- Upper housing of a toy train's motor bogie; it also carries the train. 200,000 a year.
- Datum: bogie centre, underside; x along, z up.
- Lower shell: 79.8 x 31.8, meets it at z 2.4. Its tabs rise to z 7.4 at x 0 and ±24, 7.4 and 9.4 wide, and complete the bearing seats (6.8 bore, x ±24, z 7.4) and a pin hole in each side (4.9, its mouth 6.2, x 0, z 7.4). Four 2 x 8 tapping screws come up through it at x ±12.9 and y ±10.8, from wells whose tops stand at z 6.2.
- Motor along x at z 13.0: can 21 long, flats 15.1 apart, end bosses 6.1 x 1.5.
- Crown gears, 10.2 across, on steel pins 2 x 28 that lie across at x ±17.3, z 13.0. With hub and spur each fills y -1.1 to 8.3 at the +x end, and y -8.3 to 1.1 at the other.
- Bricks plug onto both ends at z 16: two rows of four studs, 4.8 x 1.8, pitch 8.
- The child's chassis rests on top with 2.5 N and turns about the centre in a 4.9 hole, under 5 deep. Lifting it must lift the bogie. The bogie pulls it along, with 4 N at the motor's stall.
- A 5.2 wide ribbon leaves upward at x -23.3. Its stop, x -26.5 to -23 and y -3.6 to 7.7, lies under the shelf there; at y 2.95 to 7.7 its duct runs on to x -19.25, and at its foot a flange reaches out to x -29. Walls of the lower shell hold it up.
- Assembled by hand, from below.

The shell must locate a motor and two gear trains that a worker lays in from below. So everything inside opens downward: half seats for the motor's bosses, and forks for the gear pins, all with 0.3 lead-ins. Ribs end 0.03 over the motor's flat and stop it turning.

Moulded ABS suits the studs' fit. Side walls are 1.6, the roof 1.5 and the shelves 1.2, with ribs under the shelves where bricks are pressed on. Four screw bosses stand beyond the can's ends.

The chassis rests on the roof, so the pivot only guides, pulls and lifts. It is a 4.8 pin, bored 2.8 and slit 5 deep, so that its halves can spring. Their 5.15 bead passes the 4.9 hole with 0.125 of bite a side, and its underside stands 5 over the roof. The pull of 4 N, 5 up at most, bends the pin with 20 N mm: under 3 MPa, where ABS bears some 40.

A notch in one end wall takes the ribbon, and low ribs under the shelf hold its stop. The wall behind it is hollowed for the crown gear.

The model, in build123d:

```python
"""Bogie upper shell."""

import functools
import math
from build123d import *

PITCH = 8
PLATE = 3.2
HALF_2, HALF_4, HALF_6, HALF_8, HALF_10 = (n * PITCH / 2 - 0.1 for n in (2, 4, 6, 8, 10))  # outlines, 0.2 under the grid
STUD_D, STUD_H = 4.8, 1.8
PIN_HOLE_D, PIN_SEAT_D, PIN_SEAT_H = 4.9, 6.2, 0.8
WALL = 1.2
DRAFT, NO_DRAFT_TO = 0.6, 3  # brick walls taller than 3 lean by the draft
PILOT_D = 1.6
BOSS_D = 4.2
LEAD_IN = 0.3
MODULE = 0.5
SPUR_Z = 13
AXLE_GEAR_Z = 22
MESH_ANGLE = 40
CROWN_D = 10.2
CROWN_HUB_Y = -1.1
THRUST_Y = 8.3
CROWN_FLOAT, CROWN_ROOM = 0.2, 0.3  # at the hub's free end, and round the rim
AXLE_SEAT_D = 6.8
GEAR_PIN_D, GEAR_PIN_L = 2, 28
MOTOR_FLATS = 15.1
MOTOR_L = 21
MOTOR_BOSS_D = 6.1
AXLE_X, AXLE_Z = 3 * PITCH, 7.4
BOGIE_SEAM = 2.4
SHELF_Z = 5 * PLATE
BOGIE_H = 7 * PLATE
BOGIE_WALL, BOGIE_ROOF = 1.6, 1.5
SHELF_STUDS = [(s * x, y) for s in (-1, 1) for x in (28, 36) for y in (-12, -4, 4, 12)]
PIVOT_H, PIVOT_BORE, PIVOT_SLIT, PIVOT_SLIT_H = 6, 2.8, 1.2, 5
PIVOT_BEAD_D, PIVOT_BEAD_H, PIVOT_BEAD_W = 5.15, 1, 3.2  # it clicks through a 4.9 pin hole
ROOF_DIMPLES = [(-15, -8), (15, 8)]
TAB_W, AXLE_TAB_W, TAB_LEAN, PIN_HOLE_FLOOR = 7.4, 9.4, 0.7, 11.7
BOGIE_SCREWS = [(x, y) for x in (-12.9, 12.9) for y in (-10.8, 10.8)]
BOGIE_SCREW_SEAT = 5
CABLE_X = -24.75
CABLE_NOTCH = (1.5, 6)
CABLE_RAMP = (0.7, 1.9)
CABLE_STOP_X = (-26.5, -23)
CABLE_STOP_Y = (-3.6, 7.7)
STOP_RIB_Y = (-1.5, 2.8)  # the rib behind the stop stands between the crown's teeth and the duct
MESH_DISTANCE = MODULE * (SPUR_Z + AXLE_GEAR_Z) / 2
CROWN_X = AXLE_X - MESH_DISTANCE * math.cos(math.radians(MESH_ANGLE))
MOTOR_Z = AXLE_Z + MESH_DISTANCE * math.sin(math.radians(MESH_ANGLE))
HANGER_YS = (CROWN_HUB_Y - CROWN_FLOAT - WALL, THRUST_Y)  # the two ribs that carry a gear pin; the mesh holds the crown against the second
BULKHEAD_X = MOTOR_L / 2 + 0.05
CORE_PITCH = 1.3


def rect(x0, x1, y0, y1, r=0):
    with BuildSketch() as sketch:
        with Locations(((x0 + x1) / 2, (y0 + y1) / 2)):
            if r:
                RectangleRounded(abs(x1 - x0), abs(y1 - y0), r)
            else:
                Rectangle(abs(x1 - x0), abs(y1 - y0))
    return sketch.sketch


def centred(x, y, length, width, r=0):
    return rect(x - length / 2, x + length / 2, y - width / 2, y + width / 2, r)


def discs(places, d):
    with BuildSketch() as sketch:
        with Locations(*places):
            Circle(d / 2)
    return sketch.sketch


def polygon(points):
    turning = sum(a[0] * b[1] - a[1] * b[0] for a, b in zip(points, points[1:] + points[:1]))
    with BuildSketch() as sketch:
        Polygon(*(points if turning > 0 else points[::-1]), align=None)
    return sketch.sketch


def both_halves(points):
    """The outline whose right half is given."""
    return points + [(-x, y) for x, y in points[::-1]]


SIDE = Plane.XZ  # a sketch in x and z; its heights run along -y
END = Plane.YZ  # a sketch in y and z; its heights run along x


def pad(sketch, start, end, on=Plane.XY, draft=None, mode=Mode.ADD):
    """Extrudes a sketch from the height start to end. A tall pad narrows toward its end by the draft."""
    if draft is None:
        draft = DRAFT if abs(end - start) > NO_DRAFT_TO + 0.001 else 0
    plane = on.offset(start)
    if end < start:
        sketch, plane = sketch.mirror(Plane.XZ), Plane(plane.origin, plane.x_dir, -plane.z_dir)
    faces = [plane * (face if face.normal_at().Z > 0 else -face) for face in sketch.faces()]
    extrude(faces, abs(end - start), taper=draft, mode=mode)


def pocket(sketch, mouth, floor, on=Plane.XY, draft=None):
    pad(sketch, mouth, floor, on, draft, Mode.SUBTRACT)


def turned(points, mode=Mode.ADD, arc=360):
    """Revolves a profile of (radius, z) about z."""
    revolve(Plane.XZ * polygon(points), Axis.Z, arc, mode=mode)


def studs(places, z):
    pad(discs(places, STUD_D), z, z + STUD_H)


def mouth(middle, z, width):
    """The lead-in of a fork or half seat that is open downward at z."""
    return polygon([(middle + u, v) for u, v in both_halves([(width / 2 + LEAD_IN, z), (width / 2 - LEAD_IN, z + 3 * LEAD_IN)])])


@functools.cache
def bogie_body(share):
    """The upper shell's outer body (share 0), or the room in it (share 1 of each wall taken off)."""
    side, step = share * BOGIE_WALL, share * WALL
    with BuildPart() as body:
        pad(rect(-HALF_10 + side, HALF_10 - side, -HALF_4 + side, HALF_4 - side), BOGIE_SEAM, BOGIE_H - share * BOGIE_ROOF)
        for end in (-1, 1):
            pocket(rect(end * (HALF_6 - step), end * 50, -20, 20), BOGIE_H, SHELF_Z - step)
    return body.part


def tab_outlines(gap):
    with BuildSketch() as tabs:
        for x, width in ((-AXLE_X, AXLE_TAB_W), (0, TAB_W), (AXLE_X, AXLE_TAB_W)):
            top, foot = width / 2 + gap, width / 2 + TAB_LEAN + gap
            add(polygon([(x - foot, BOGIE_SEAM), (x + foot, BOGIE_SEAM), (x + top, AXLE_Z), (x - top, AXLE_Z)]))
    return tabs.sketch


def side_holes(side, mode, lean=0):
    """The axle seats and the pin hole of one side wall; the two shells share them. The floors lean by the draft where a mould needs it."""
    pad(discs([(-AXLE_X, AXLE_Z), (AXLE_X, AXLE_Z)], AXLE_SEAT_D), -side * 17, -side * 13.5, SIDE, 0, mode)
    for d, floor in ((PIN_HOLE_D, PIN_HOLE_FLOOR), (PIN_SEAT_D, HALF_4 - PIN_SEAT_H)):
        pad(discs([(0, 0)], d), 0, 17 - floor, Plane((0, side * floor, AXLE_Z), (1, 0, 0), (0, side * math.cos(math.radians(lean)), math.sin(math.radians(lean)))), 0, mode)


@functools.cache
def side_notches():
    with BuildPart() as notches:
        for side in (-1, 1):
            pad(tab_outlines(0.1), side * 17, side * 13.5, SIDE, 0)
            side_holes(side, Mode.ADD)
    return notches.part


@functools.cache
def cable_way():
    """A slot in the shelf, and a ramp that leads the ribbon from it into the notch in the end wall."""
    (depth, width), (run, rise), floor = CABLE_NOTCH, CABLE_RAMP, SHELF_Z - WALL
    back = depth - HALF_6
    with BuildPart() as notch:
        pad(rect(CABLE_X - CORE_PITCH / 2, back, -width / 2, width / 2), BOGIE_H, floor)
        pocket(polygon([(back - run, floor), (back, floor), (back, floor + rise)]), -width, width, SIDE, 0)
    return notch.part


ceiling, tip, bead_r = BOGIE_H - BOGIE_ROOF, BOGIE_H + PIVOT_H, PIVOT_BEAD_D / 2
notch_x, notch_half = -HALF_6 + CABLE_NOTCH[0], CABLE_NOTCH[1] / 2
(stop_x0, stop_x1), (stop_y0, stop_y1) = ((low - 0.1, high + 0.1) for low, high in (CABLE_STOP_X, CABLE_STOP_Y))
with BuildPart() as bead:
    turned([(0, tip - PIVOT_BEAD_H), (bead_r - LEAD_IN, tip - PIVOT_BEAD_H), (bead_r, tip - PIVOT_BEAD_H + LEAD_IN), (bead_r, tip - 0.5), (bead_r - LEAD_IN, tip), (0, tip)])
    pad(centred(0, 0, PIVOT_BEAD_W, PITCH), tip - PIVOT_BEAD_H, tip, mode=Mode.INTERSECT)
with BuildPart() as shell:
    add(bogie_body(0))
    add(bogie_body(1), mode=Mode.SUBTRACT)
    add(side_notches(), mode=Mode.SUBTRACT)
    studs(SHELF_STUDS, SHELF_Z)
    pocket(discs(ROOF_DIMPLES, 2.6), BOGIE_H, BOGIE_H - 0.15)
    # The ribbon's notch; the wall behind it is hollowed for the crown
    pad(rect(-HALF_6 + 0.8, notch_x + WALL, -notch_half - WALL, notch_half + WALL), ceiling, SHELF_Z - WALL)
    pocket(discs([(-CROWN_X, MOTOR_Z)], CROWN_D + 2 * CROWN_ROOM), -STOP_RIB_Y[0], notch_half + WALL, SIDE, 0)
    add(cable_way(), mode=Mode.SUBTRACT)
    # Ribs round the cable stop
    for x0, x1, y0, y1 in ((stop_x0 - 1, stop_x0, stop_y0 - 1, stop_y1 + 1), (stop_x0, -HALF_6, stop_y0 - 1, stop_y0), (stop_x0, -HALF_6, stop_y1, stop_y1 + 1), (stop_x1, stop_x1 + WALL, *STOP_RIB_Y)):
        pad(rect(x0, x1, y0, y1), SHELF_Z - WALL, SHELF_Z - WALL - 1)
    # The pivot pin, whose two halves spring into a pin hole of the user's chassis and turn there; a rib under it bears on the motor
    pocket(discs([(0, 0)], PITCH), BOGIE_H, BOGIE_H - 0.2)
    pad(discs([(0, 0)], STUD_D), BOGIE_H - 0.2, tip)
    add(bead.part)
    pocket(discs([(0, 0)], PIVOT_BORE), tip, BOGIE_H)
    pocket(centred(0, 0, PITCH, PIVOT_SLIT), tip, tip - PIVOT_SLIT_H)
    pad(centred(0, 0, 2, 12), ceiling, MOTOR_Z + MOTOR_FLATS / 2 + 0.03)
    pad(discs(BOGIE_SCREWS, BOSS_D), ceiling, BOGIE_SCREW_SEAT + WALL)
    for end in (-1, 1):
        # A wall behind the gears, and ribs under the shelf
        pad(rect(end * 30.8, end * 32.1, -15, 15), SHELF_Z - WALL, BOGIE_SEAM + 1)
        for y in (-PITCH, 0, PITCH):
            pad(rect(end * 31.5, end * (HALF_10 - 0.8), y - 0.65, y + 0.65), SHELF_Z - WALL, BOGIE_SEAM + 2)
        # Upper halves of the motor's seats, from wall to wall, and a rib on its flat
        pad(rect(end * BULKHEAD_X, end * (BULKHEAD_X + WALL + 0.1), -15, 15), ceiling, MOTOR_Z)
        pocket(discs([(0, MOTOR_Z)], MOTOR_BOSS_D + 0.06), end * 10, end * 12.5, END)
        pocket(mouth(0, MOTOR_Z, MOTOR_BOSS_D + 0.06), end * 10, end * 12.5, END)
        pad(centred(end * 5, 0, WALL, 12), ceiling, MOTOR_Z + MOTOR_FLATS / 2 + 0.03)
        # Forked hangers for the gear pin, and a pad at each of its ends
        for y in HANGER_YS:
            pad(rect(end * (CROWN_X - 2.1), end * (CROWN_X + 2.1), end * y, end * (y + WALL)), ceiling, MOTOR_Z - GEAR_PIN_D / 2)
        pocket(centred(end * CROWN_X, MOTOR_Z - 2, GEAR_PIN_D + 0.06, 4 + GEAR_PIN_D + 0.06, GEAR_PIN_D / 2), -10, 10, SIDE, 0)
        pocket(mouth(end * CROWN_X, MOTOR_Z - GEAR_PIN_D / 2, GEAR_PIN_D + 0.06), -10, 10, SIDE, 0)
        for side in (-1, 1):
            pad(rect(end * (CROWN_X - 0.9), end * (CROWN_X + 0.9), side * (GEAR_PIN_L / 2 + 0.1), side * 15), ceiling, MOTOR_Z - 1.5)
    pocket(discs(BOGIE_SCREWS, PILOT_D), BOGIE_SCREW_SEAT + WALL, ceiling - 5)

result = shell.part
```
